Inside a robot's wrist gearbox, an intermediate shaft takes torque from a 40-tooth wheel and passes it to a 42-tooth wheel, module 1, whose axis is 31 mm away. From the front bearing seat's floor, two 8 × 16 × 5 ball bearings lie at 0 to 5 and 31 to 36 mm, and a ground spacer at 30 to 31. The input wheel, with a 10 mm bore and a 3 mm keyway, fills 18 to 30 mm. The output wheel's teeth lie at 7 to 15 mm. Peak torque is 6.2 N m, and the shaft turns at about 2200 rpm in oil; the yearly number is 40.

An axis distance of 31 mm at module 1 leaves 62 − 42 = 20 teeth for this shaft. A pinion that small has little room for a bore and key, so I cut the teeth on the shaft itself. They are 10 mm wide and overlap the 8 mm mating wheel by 1 mm at each end.

The steel is 16MnCr5, turned, hobbed and case-hardened. Beside the teeth the shaft is 10.5 and 15 mm, both under the 17.5 mm root, so the hob runs out freely. The 15 mm collar also backs the input wheel.

The wheel sits on a 10 mm seat with a 3 × 10 mm key. Torsion there is 16 × 6200/(π × 10³) = 32 MPa before the keyseat's notch. The seat ends 0.2 mm inside the wheel, so the spacer presses on the wheel and not on the shaft. Both 8 mm journals are ground 0.01 mm oversize, and the bearings are pressed on before the shaft goes in.

The part in build123d (millimetres):

```python
"""Layshaft. The front bearing seat's floor, from which the brief counts, is at z = 122."""

import math
from collections import defaultdict, namedtuple
from build123d import *

SMALL_SEAT = 0.01
LEAD = 0.5  # lead-in chamfer
SHAFT_TAPER, BORE_TAPER = (1, 2.75), (1, 1.73)  # depth and length of the lead-ins for seals: 20 and 30 degrees
SHIM = 1  # nominal: shims and bearing spacers are ground to what is measured at fitting
Metric = namedtuple("Metric", "pitch core clear head key sink")
M = {3: Metric(0.5, 2.5, 3.4, 5.5, 2.5, 6.5), 4: Metric(0.7, 3.3, 4.5, 7, 3, 8), 5: Metric(0.8, 4.2, 5.5, 8.5, 4, 10),
     6: Metric(1, 5, 6.6, 10, 5, 11), 8: Metric(1.25, 6.8, 9, 13, 6, 15), 10: Metric(1.5, 8.5, 11, 16, 8, 18),
     12: Metric(1.75, 10.2, 13.5, 18, 10, 20), 16: Metric(2, 14, 17.5, 24, 14, 26), 20: Metric(2.5, 17.5, 22, 30, 17, 33)}
Holes = namedtuple("Holes", "name plane spots d depth tap through sink ream", defaults=(0, True, None, False))
Cut = namedtuple("Cut", "name plane outline depth above fit seal", defaults=(0, 0, False, False))  # above: stock over the plane; seal: one slides into this fit
Disc = namedtuple("Disc", "d x y", defaults=(0, 0))
Patch = namedtuple("Patch", "x0 x1 y0 y1 r", defaults=(0,))
X, Y, Z = Vector(1, 0, 0), Vector(0, 1, 0), Vector(0, 0, 1)


def facing(way, x=0, y=0, z=0):
    """The plane through a point that looks along an axis. Its own axes are: +x (y, z), -x (-y, z), +y (-x, z), -y (x, z), +z (x, y), -z (x, -y)."""
    across, out = {"+x": (Y, X), "-x": (-Y, -X), "+y": (-X, Y), "-y": (X, -Y), "+z": (X, Z), "-z": (X, -Z)}[way]
    return Plane((x, y, z), across, out)


def polar(r, angle, x=0, y=0):
    return x + r * math.cos(math.radians(angle)), y + r * math.sin(math.radians(angle))


def drill_d(holes):
    return holes.d - holes.ream * (0.2 if holes.d <= 13 else 0.5)


def drill_depth(holes):
    """Blind threads are drilled three pitches deeper, blind reamed holes 1.5 mm."""
    return holes.depth + (0 if holes.through else 3 * M[holes.tap].pitch if holes.tap else 1.5 * holes.ream)


def sized_depth(holes):
    """A reamer goes a little further than the pin."""
    return holes.depth + holes.ream * (0.5 if holes.through else 1)


def outline_of(*outlines):
    """The sketch of discs and patches together."""
    alike = defaultdict(list)
    for o in outlines:
        if isinstance(o, Disc):
            alike[o.d, 0, 0].append((o.x, o.y))
        else:
            alike[o.x1 - o.x0, o.y1 - o.y0, o.r].append(((o.x0 + o.x1) / 2, (o.y0 + o.y1) / 2))
    with BuildSketch() as sketch:
        for (w, h, r), middles in alike.items():
            with Locations(middles):
                RectangleRounded(w, h, r) if r else Rectangle(w, h) if h else Circle(w / 2)
    return sketch.sketch


def revolved(profile):
    """A solid of revolution about z from (diameter, z) corners."""
    with BuildPart() as part:
        revolve(Face(Wire.make_polygon([(d / 2, 0, z) for d, z in profile])), Axis.Z)
    return part.part


def pad(plane, outline, height, draft=0.0, mode=Mode.ADD):
    """Extrudes a disc, patch or sketch from a plane, in the part being built."""
    sketch = outline_of(outline) if isinstance(outline, tuple) else outline
    extrude(plane * sketch, height, taper=draft, mode=mode)


def block(x0, x1, y0, y1, z0, z1, r=0, mode=Mode.ADD):
    pad(Plane.XY.offset(z0), Patch(x0, x1, y0, y1, r), z1 - z0, mode=mode)


def hole_shape(holes):
    d = holes.tap or holes.d
    mouth = [(holes.sink[0], 0), (holes.sink[0], -holes.sink[1]), (d, -holes.sink[1])] if holes.sink else [(d, 0)]
    if holes.through:
        return revolved([(0, 0), *mouth, (d, -holes.depth), (0, -holes.depth)])
    pilot, full, deep = drill_d(holes), sized_depth(holes), drill_depth(holes)
    runout = [(pilot, -full), (pilot, -deep)] if deep > full else []
    return revolved([(0, 0), *mouth, (d, -full), *runout, (0, -deep - 0.3 * pilot)])


def cut_shape(cut):
    o = cut.outline
    if cut.fit:
        deep, long = BORE_TAPER if cut.seal else (LEAD, LEAD)
        return cut.plane.location * Pos(o.x, o.y) * revolved([(0, 0), (o.d + 2 * deep, 0), (o.d, -long), (o.d, -cut.depth), (0, -cut.depth)])
    floor = cut.plane.offset(-cut.depth) * (outline_of(o) if isinstance(o, tuple) else o).face()
    return Solid.extrude(floor, cut.plane.z_dir * (cut.depth + cut.above))


def machine(features):
    """Cuts faces, seats, pockets and holes from the part being built."""
    if cuts := [cut_shape(f) for f in features if isinstance(f, Cut)]:
        add(cuts, mode=Mode.SUBTRACT)
    if holes := [f.plane.location * Pos(*spot) * hole for f in features if isinstance(f, Holes) for hole in [hole_shape(f)] for spot in f.spots]:
        add(holes, mode=Mode.SUBTRACT)


Round = namedtuple("Round", "z0 outside inside tapers", defaults=((), ()))


def contour(z0, steps, side, tapers=()):
    """The corners of a stepped outside (side 1) or bore (-1), with a lead-in on every edge that stands out."""
    corners = []
    for k, (d, z) in enumerate(steps):
        for n, end, inward in ((k - 1, z0, 1), (k + 1, z, -1)):
            rise = side * (d - steps[n][0]) if 0 <= n < len(steps) else math.inf
            deep, long = SHAFT_TAPER if end in tapers else (rise / 2, 1) if rise <= 1.5 else [min(LEAD, rise / 4)] * 2
            foot = [(d - 2 * side * deep, end)] if rise > 2 * deep + 0.3 else []
            corners += [(d, end)] if not d or rise <= 0 else [*foot, (d, end + inward * long)][::inward]
        z0 = z
    return corners


def turned(piece):
    inside = piece.inside or [(0, piece.outside[-1][1])]
    return revolved(contour(piece.z0, piece.outside, 1, piece.tapers) + contour(piece.z0, inside, -1)[::-1])


KEY_RISE = {3: 1.2, 4: 1.5, 5: 2, 6: 2.5}  # DIN 6885: how far a key of that width stands out of its shaft
KEY_GAP = 0.3
Gear = namedtuple("Gear", "module teeth z0 z1 blank bore key features", defaults=(0, ()))
PRESSURE_ANGLE, BACKLASH = 20, 0.05  # backlash in modules


def tip_d(module, teeth):
    return module * (teeth + 2)


def involute(base, r):
    """The angle by which an involute has turned on its way out to radius r."""
    slope = math.acos(min(base / r, 1))
    return math.degrees(math.tan(slope) - slope)


def toothed(module, teeth, angle=PRESSURE_ANGLE, above=1.1, below=1.25, backlash=BACKLASH):
    """An involute gear's outline, with a tooth on +x. above and below: the teeth's height about the pitch circle, in modules."""
    pitch = module * teeth / 2
    root, tip, base = pitch - below * module, pitch + above * module, pitch * math.cos(math.radians(angle))
    foot, half = max(root, base), math.degrees((math.pi / 2 - backlash) / teeth) + involute(base, pitch)
    edges = []
    for k in range(teeth):
        at = lambda r, side, n=k: polar(r, 360 * n / teeth + side * (half - involute(base, r)))
        for side in (-1, 1):
            edges.append(Edge.make_three_point_arc(at(foot, side), at((foot + tip) / 2, side), at(tip, side)))
            if foot > root:
                edges.append(Edge.make_line(at(root, side), at(foot, side)))
        edges += [Edge.make_three_point_arc(at(tip, -1), at(tip, 0), at(tip, 1)), Edge.make_line(at(root, 1), at(root, -1, k + 1))]
    return Face(Wire(edges))


def keyway_top(gear):
    return gear.bore / 2 + KEY_RISE[gear.key] + KEY_GAP


def keyseat(d, width, z, length):
    return Cut("keyseat", facing("+x", d / 2, 0, z), Patch(-width / 2, width / 2, -length / 2, length / 2, width / 2 - 0.01), width - KEY_RISE[width])


LAY_BEARING = (8, 16, 5)
FLOOR_Z = 127
PLATE_Z = 153
LAY_WHEEL = Gear(1, 40, 142, 150, Round(140, [(15.5, 142), (42, 150), (15.5, PLATE_Z - SHIM)], [(10, PLATE_Z - SHIM)]), 10, 3)
LAY_KEY = (10, 3, 146, 10)
LAY_JOURNAL = LAY_BEARING[0] + SMALL_SEAT
LAYSHAFT = Gear(1, 20, 128, 138, Round(122, [(LAY_JOURNAL, FLOOR_Z), (10.5, 128), (22, 138), (15, LAY_WHEEL.blank.z0), (10, 151.8), (LAY_JOURNAL, 158)]), 0, 0, [keyseat(*LAY_KEY)])
gear = LAYSHAFT

rim = outline_of(Disc(tip_d(gear.module, gear.teeth) + 4)) - toothed(gear.module, gear.teeth)
with BuildPart() as part:
    add(turned(gear.blank))
    extrude(Pos(0, 0, gear.z0) * rim, gear.z1 - gear.z0, dir=Z, mode=Mode.SUBTRACT)
    if gear.key:
        block(0, keyway_top(gear), -gear.key / 2, gear.key / 2, gear.blank.z0, gear.blank.outside[-1][1], mode=Mode.SUBTRACT)
    machine(gear.features)

result = part.part
```
